Design the upper eyelid's hard shell for a robot's right eye; two a year. Sizes are from the eye's centre, with the lid at rest, its edge 13° above straight ahead. It opens 17° more and shuts by 30°.

- Eyeball radius 15 mm; the soft skin's inside lies at 18.2 mm.
- A fixed 3 mm axle runs level through the centre line, only on the nose's side, from 16.7 to 34.7 mm. The frame takes 21.1 to 28.6 mm of it; the lower lid takes 16.7 to 18.7 and 28.8 to 30.8 mm.
- A link pushes with up to 22 N, most when the lid is shut, on an M2 screw 10.9 mm behind and 17.4 mm above, starting 4 mm toward the temple.
- The skin's eyelid attaches 36° above straight ahead, by a 4 mm magnet and two 2 mm pegs 9 mm apart, and pulls with 2 N.
- Webs of skin reach 20° up at both eye corners: 12.2 to 15.4 mm toward the nose, 14.3 to 18.4 mm toward the temple.

The lid has 3.2 mm between ball and skin. I give 1 mm to the gap at the ball and 1.8 mm to the shell, which leaves 0.4 mm under the skin. A thin sphere with lugs on it suits PA12 printed in powder, with the pivot reamed afterwards.

The axle is free only between its neighbours, so the lid gets two 2 mm knuckles, at 18.9 to 20.9 and 31 to 33 mm. Spread that far apart, they keep the shell from rocking. A yoke that runs 90° round the axle joins them to the shell.

The link's lug carries a brass M2 insert. The magnet sits in a pocket 1 mm deep, so 0.8 mm of floor keeps it off the eyeball. Beside it are 2.5 mm holes for the pegs, which take the skin's pull.

Slots at both corners run 39° back from the edge, so the shutting lid passes the webs. The edge itself is bevelled toward the ball.

The model, in FreeCAD:

```python
"""Right upper lid."""

import math
import FreeCAD as App
import Part
from FreeCAD import Vector

EYE_X = 35
EYE_R = 15
LID_GAP, LID_WALL = 1, 1.8  # all end play and a lid's bending under 2 N take 0.7 of the gap
LID_R = EYE_R + LID_GAP + LID_WALL
MICRO_FACE = 15
LINK_EYE = 3.1
KNEE_D = 6
PIVOT_INSERT_D = 3
PIVOT_D, PIVOT_FIT = 3, 0.03  # every pivot's bore is reamed
PRINT_PLAY = 0.3
FRAME_X = 24  # outer face of a side frame
LANE_X = FRAME_X + MICRO_FACE  # horn faces outside the side frames
LID_LEVER, LID_LUG, LID_BACK = 20.5, 122, 124  # radius of the lug; degrees from the front to lug and rear edge
LID_EDGE = 13  # degrees by which the upper lid stands open
LID_BEVEL = 1.1  # the lid's edge thins toward the eyeball
WEB_SLOTS = [[(-11.4, 7.6), (-13, 16), (-15.4, 16), (-13.6, 7.6)], [(12.2, 1), (16.4, 14), (19, 14), (19, 1)]]
WEB_ARC = 20  # degrees above the front
LID_KNUCKLES = [(-33, -31), (-20.9, -18.9)]
KNUCKLE_D = 6.4
LID_YOKE = 90
LID_CONNECTOR_AT = 36
LID_PEG_HOLE = 2.5
LID_PEG_X = 4.5
LID_MAGNET, EYELID_MAGNET = (4, 1), (4, 0.5)  # in the shell, and in the skin's connector
LID_PIN = (-LID_LEVER * math.cos(math.radians(LID_LUG)), LID_LEVER * math.sin(math.radians(LID_LUG)))
RANGES = {"upper lid": [-17, 30]}

ORIGIN, X, Y, Z = Vector(0, 0, 0), Vector(1, 0, 0), Vector(0, 1, 0), Vector(0, 0, 1)


def rod(start, end, d):
    start, end = Vector(*start), Vector(*end)
    return Part.makeCylinder(d / 2, (end - start).Length, start, end - start)


def across(xs, at, d):
    """A cylinder along x through the point (y, z)."""
    return rod((xs[0], *at), (xs[1], *at), d)


def slab(xs, outline):
    """A plate across x with an outline of points (y, z)."""
    points = [Vector(xs[0], *p) for p in outline]
    return Part.Face(Part.makePolygon(points + points[:1])).extrude(Vector(xs[1] - xs[0], 0, 0))


def web(xs, radius, *path):
    """A flat bar across x along a path of points (y, z), with a round boss at each."""
    bars = [across(xs, p, 2 * radius) for p in path]
    for a, b in zip(path, path[1:]):
        y, z = (0.9 * radius * v / math.dist(a, b) for v in (a[1] - b[1], b[0] - a[0]))
        bars.append(slab(xs, [(p[0] + s * y, p[1] + s * z) for p, s in ((a, 1), (b, 1), (b, -1), (a, -1))]))
    return bars


def on_lid(shape):
    """Turns a lid connector from straight ahead onto the upper lid."""
    return shape.rotated(ORIGIN, X, -LID_CONNECTOR_AT)


def lid_pegs(d, start):
    return [rod((x, -start, 0), (x, -LID_R - 0.1, 0), d) for x in (LID_PEG_X, -LID_PEG_X)]


def lid_magnet_pocket():
    """From its floor in the lid's shell to its floor in the connector."""
    return rod((0, LID_MAGNET[1] - LID_R, 0), (0, -EYELID_MAGNET[1] - LID_R, 0), LID_MAGNET[0] + PRINT_PLAY)


far, near = LID_KNUCKLES
edge = App.Rotation(X, -LID_EDGE).multVec(Vector(0, -1, 0))
pin, clear = LID_PIN, KNUCKLE_D / 2 + 0.5
shuts = RANGES["upper lid"][1]


def at_edge(x, r):
    """A point in the plane of the lid's edge, at a distance r from the lid's axis."""
    return Vector(x, r * edge.y, r * edge.z)


def sweep(wire, angle):
    """Revolves a profile from the lid's edge up and back."""
    return Part.Face(wire).revolve(ORIGIN, Vector(-1, 0, 0), angle)


def sweep_outline(outline, angle):
    points = [at_edge(*p) for p in outline]
    return sweep(Part.makePolygon(points + points[:1]), angle)


# the lid is solid until the eyeball's room is cut out
right = at_edge(math.sqrt(LID_R**2 - 1.5**2), 1.5)
left = at_edge(-math.sqrt(LID_R**2 - clear**2), clear)
profile = Part.Wire([
    Part.Arc(right, at_edge(0, LID_R), left).toShape(),
    Part.LineSegment(left, at_edge(0, clear)).toShape(),
    Part.LineSegment(at_edge(0, clear), at_edge(0, 1.5)).toShape(),
    Part.LineSegment(at_edge(0, 1.5), right).toShape(),
])
shell = sweep(profile, LID_BACK - LID_EDGE)

bevel = Part.makeCone(LID_R - LID_BEVEL - 1, LID_R - LID_BEVEL + 19, 20, Vector(0, 0, -1))
bevel.rotate(ORIGIN, Z, 90)
bevel.rotate(ORIGIN, X, -LID_EDGE)
shell = shell.common(bevel)

yoke = sweep_outline([
    (far[0], 2), (far[1], 2), (far[1], clear),
    (near[0], clear), (near[0], 2), (near[1], 2), (near[1], clear),
    (-10, clear), (-10, 10.5), (-14, 10.5), (-21, 8.5), (far[0], 7),
], LID_YOKE)
shell = shell.fuse(yoke).removeSplitter()
shell = shell.cut([sweep_outline(outline, WEB_ARC + shuts - LID_EDGE + 2) for outline in WEB_SLOTS])

shell = shell.fuse([across(knuckle, (0, 0), KNUCKLE_D) for knuckle in (far, near)]
                   + web((0, LANE_X - EYE_X), KNEE_D / 2, pin, (0.55 * pin[0], 0.85 * pin[1]))).removeSplitter()

room = Part.makeSphere(LID_R - LID_WALL)
room.Placement = App.Placement(ORIGIN, App.Rotation(Y, 90) * App.Rotation(Z, 90))
shell = shell.cut(room)
shell = shell.cut([across((far[0], near[1]), (0, 0), PIVOT_D + PIVOT_FIT), across((0, 10), pin, PIVOT_INSERT_D)])
shell = shell.cut(across((LANE_X - EYE_X, 10), pin, 2 * LINK_EYE + 0.8))  # room for the link's eye
shell = shell.cut([on_lid(hole) for hole in (lid_magnet_pocket(), *lid_pegs(LID_PEG_HOLE, EYE_R / 2))])
shell = shell.removeSplitter()

result = shell.mirror(ORIGIN, X)
Part.show(result)
```
